- Main outer cover of a leg brace's knee unit, identical on all 400 a year.
- Datum: knee axis on the frame's back face; X back, Y up, Z outward.
- The frame's edge lies inside it: X -50.6 to 43.7, Y -10.5 to 162.
- It rests on two 12 mm bosses, top at Z 44.4, at X/Y 0/0 and 0/150. Each takes an M4 cap with an 11 mm head, 1.5 high.
- Three M5 screw heads, 8.5 across, top at Z 46, at -17.5/145, 17.5/145 and -19.5/35, are driven from outside with the cover on.
- The knee's arm leaves below and swings 120° to the rear: keep X -21.5 to 50, Y -25 to 25.5 open up to Z 30.
- Inside, the damper swings with the knee: its rear lower corner comes out to X 42.7 at Y 58, up to Z 27.
- A separate panel closes the front, forward of about X -27 and above a slanting edge, from about Y 30 at the very front to Y 39.
- Trousers slide over it, so Z 55 at most. Knocks and dripping water.

All covers are alike, so one mould serves every year's 400, and PC-ABS stands the knocks. The wall is 2 mm, and the skirt draws in 1 mm over its 32 mm of height so that it leaves the mould.

The crest is at Z 49, which stays well under 55. From the crest the top falls away in three facets. At the middle of the 9 mm holes it is 3 mm above the M5 head at -17.5/145, but only 0.9 mm at 17.5/145 and 0.3 mm at -19.5/35; on their low sides these two heads stand up to 0.3 mm proud.

The skirt leaves 0.4 mm round the frame, but with its full wall it would leave less than 0.2 mm to the damper's corner at Y 58, Z 27. The cap holes let the cover shift by 0.2 mm, so the damper could rub on it. The wall's inside is therefore cut 0.6 mm deeper from Y 50 to 68, from the lower edge up to Z 28. That leaves 1.4 mm of wall and a gap of nearly 0.8 mm, of which over 0.5 mm remains when the cover has shifted.

At the two bosses the cover has pads, bored so that the caps clamp 1.4 mm of plastic. The upper cap sinks in fully. At the knee axis the top has fallen to Z 47.1, so the lower cap stands 0.2 mm proud at its middle and up to 0.8 mm on its low side. Two caps hold the cover with no extra screws, so the pads must be strong: they start 15 mm wide round an 11.4 mm bore, and at the upper boss a ring 2 mm thick joins the clamped floor to the roof. Pads only as wide as the 12 mm bosses would leave a ring about 0.5 mm thick there, which is too weak. The arm's opening is cut from the lower edge up to Z 31 and narrows upward, so the mould forms it without a slide. The front is cut away along a slanting edge, with a 0.2 mm seam to the panel.

CAD program (FreeCAD, mm):

```python
"""Knee cover."""

import FreeCAD as App
import Part
from FreeCAD import Vector
from math import acos, atan2, cos, degrees, hypot, radians, sin, tan

TOP_PIN = (0, 150)
THIGH_ANCHORS = ((-17.5, 145), (17.5, 145), (-19.5, 35))
BRIDGE = 41
BOSS_TOP = 44.4
CREST = 49
RIM = ((0, 0, 13.3), (39.7, 56.5, 6), (-153.9, 85, 200), (11.4, 133, 28), (-1, 134.5, 30), (-22.5, 125, 26), (127, 83, 180), (-29, 1.2, 4.5))
CROWN = ((0, 0, 11.6), (29.5, 43, 6), (-163.5, 85, 200), (7.5, 133, 24), (-1, 134.5, 25), (-14, 128, 20), (83, 68, 120), (-10.5, -2.5, 4))
SHOULDER = 32
SKIRT_DRAFT = 1
COVER_WALL = 2
DAMPER_ROOM = (50, 68, 28, 0.6)  # where the damper's corner swings past: from Y, to Y, up to Z, and the depth cut into the wall
REAR_CREASE, REAR_SLOPE = 10, 16
CROSS_CREASE, CROSS_SLOPE, CROSS_SKEW = (REAR_CREASE, 22), 6.5, 19.5
FRONT_CREASE, FRONT_SLOPE, FRONT_SKEW = (-25, 100), 24, -1.7
PANEL_EDGE = ((-66, 7.5), (-29.7, 39, 14), (-25.6, 175), (-66, 175))
SEAM = 0.2
MOUTH, MOUTH_HIGH = ((-23, -25), (50, -25), (50, 27), (-23, 27)), 31  # where the arm comes out
CAP_D = 11
CAP_SEAT = 45.8


def polar(r, angle, centre=(0, 0)):
    return (centre[0] + r * cos(radians(angle)), centre[1] + r * sin(radians(angle)))


def outline(corners, z):
    """A wire at height z through corners (x, y) or (x, y, radius)."""
    points, ends = [Vector(c[0], c[1], z) for c in corners], []
    for k, (corner, p) in enumerate(zip(corners, points)):
        a = (points[k - 1] - p).normalize()
        b = (points[(k + 1) % len(points)] - p).normalize()
        r, half = corner[2] if len(corner) > 2 else 0, acos(a.dot(b)) / 2
        if r:
            middle = (a + b).normalize()
            ends.append((p + a * (r / tan(half)), p + middle * (r / sin(half) - r), p + b * (r / tan(half))))
        else:
            ends.append((p,))
    edges = []
    for arc, after in zip(ends, ends[1:] + ends[:1]):
        if len(arc) > 1:
            edges.append(Part.Arc(*arc).toShape())
        if (arc[-1] - after[0]).Length > 1e-6:
            edges.append(Part.makeLine(arc[-1], after[0]))
    return Part.Wire(edges)


def belt(wheels, z):
    """A wire at height z drawn taut, anticlockwise, round circles (x, y, radius)."""
    wheels = list(wheels)
    spans = []
    for (ax, ay, ar), (bx, by, br) in zip(wheels, wheels[1:] + wheels[:1]):
        out = degrees(atan2(by - ay, bx - ax) - acos((ar - br) / hypot(bx - ax, by - ay)))
        spans.append((out, Vector(*polar(ar, out, (ax, ay)), z), Vector(*polar(br, out, (bx, by)), z)))
    edges = []
    for (x, y, r), (came, _, start), (goes, end, onward) in zip(wheels, spans[-1:] + spans[:-1], spans):
        turn = (goes - came) % 360
        edges.append(Part.Arc(start, Vector(*polar(r, came + turn / 2, (x, y)), z), end).toShape())
        edges.append(Part.makeLine(end, onward))
    return Part.Wire(edges)


def cone(d0, d1, z0, z1, at=(0, 0)):
    return Part.makeCone(d0 / 2, d1 / 2, z1 - z0, Vector(*at, z0))


def shrunk(wheels, by):
    return [(x, y, r - by) for x, y, r in wheels]


def above(at, size=400):
    """All that lies over a frame's XY plane."""
    return Part.makeBox(size, size, size, Vector(-size / 2, -size / 2, 0)).transformed(at.toMatrix())


def housing(wall=0):
    """The shield-shaped body of the covers, less a wall."""
    wires = [
        belt(shrunk(RIM, wall), -0.01 * wall),
        belt(shrunk(RIM, wall + SKIRT_DRAFT), SHOULDER - 0.35 * wall),
        belt(shrunk(CROWN, 1.1 * wall), CREST - 0.35 * wall),
    ]
    creases = (((REAR_CREASE, 0), 0, REAR_SLOPE), (CROSS_CREASE, CROSS_SKEW, -CROSS_SLOPE), (FRONT_CREASE, FRONT_SKEW, -FRONT_SLOPE))
    facets = [App.Placement(Vector(0, 0, CREST), App.Rotation())] if wall else []
    for at, skew, slope in creases:
        turn = App.Rotation(Vector(0, 0, 1), skew) * App.Rotation(Vector(0, 1, 0), slope)
        facets.append(App.Placement(Vector(*at, CREST), turn))
    inward = App.Placement(Vector(0, 0, -wall), App.Rotation())
    body = Part.makeLoft(wires, True, True)
    for at in facets:
        body = body.cut(above(at * inward))
    return body


def drafted(corners, z0, z1, shift, grown=0):
    """A prism that leans by shift from bottom to top, or grows about its middle."""
    x, y = (sum(c[k] for c in corners) / len(corners) for k in (0, 1))
    top = [(c[0] + shift[0] + grown * (1 if c[0] > x else -1), c[1] + shift[1] + grown * (1 if c[1] > y else -1), *c[2:]) for c in corners]
    return Part.makeLoft([outline(corners, z0), outline(top, z1)], True, True)


def panel_zone(seam=0):
    """The front panel's share of the housing; its edge leans over the cover's."""
    return drafted(PANEL_EDGE, -1, CREST + 1, (2.4, -3)).translated(Vector(seam - 2.4, 3 - seam, 0))


def mouth():
    return drafted(MOUTH, -1, MOUTH_HIGH, (0, 0), -1.4)


def damper_room():
    """It is open below, so the mould forms it without a slide."""
    start, end, top, deep = DAMPER_ROOM
    return Part.makeBox(60, end - start, top + 1, Vector(0, start, -1)).common(housing(COVER_WALL - deep))


def cap_bosses():
    """Wide enough to leave a 2 mm ring round the caps' seats."""
    limit = housing(COVER_WALL / 2)
    bosses = []
    for at in ((0, 0), TOP_PIN):
        boss = cone(CAP_D + 4, CAP_D + 5, BOSS_TOP, CREST, at)
        # the cone's seam goes to -X, where the sloping roof swallows it
        boss = boss.rotated(Vector(*at, 0), Vector(0, 0, 1), 180)
        bosses.append(boss.common(limit))
    return bosses


def cap_seats():
    return [cone(CAP_D + 0.4, CAP_D + 0.6, CAP_SEAT, CREST + 1, at) for at in ((0, 0), TOP_PIN)]


def screw_holes():
    return [cone(4.4, 4.5, BOSS_TOP - 1, CREST, at) for at in ((0, 0), TOP_PIN)] + [cone(9, 9.3, BRIDGE - 1, CREST + 1, at) for at in THIGH_ANCHORS]


cover = housing()
cover = cover.cut(housing(COVER_WALL))
cover = cover.cut(damper_room())
cover = cover.fuse(cap_bosses())
cover = cover.cut([*cap_seats(), mouth()])
cover = cover.cut([*screw_holes(), panel_zone(SEAM)])

result = cover.removeSplitter()
Part.show(result)
```
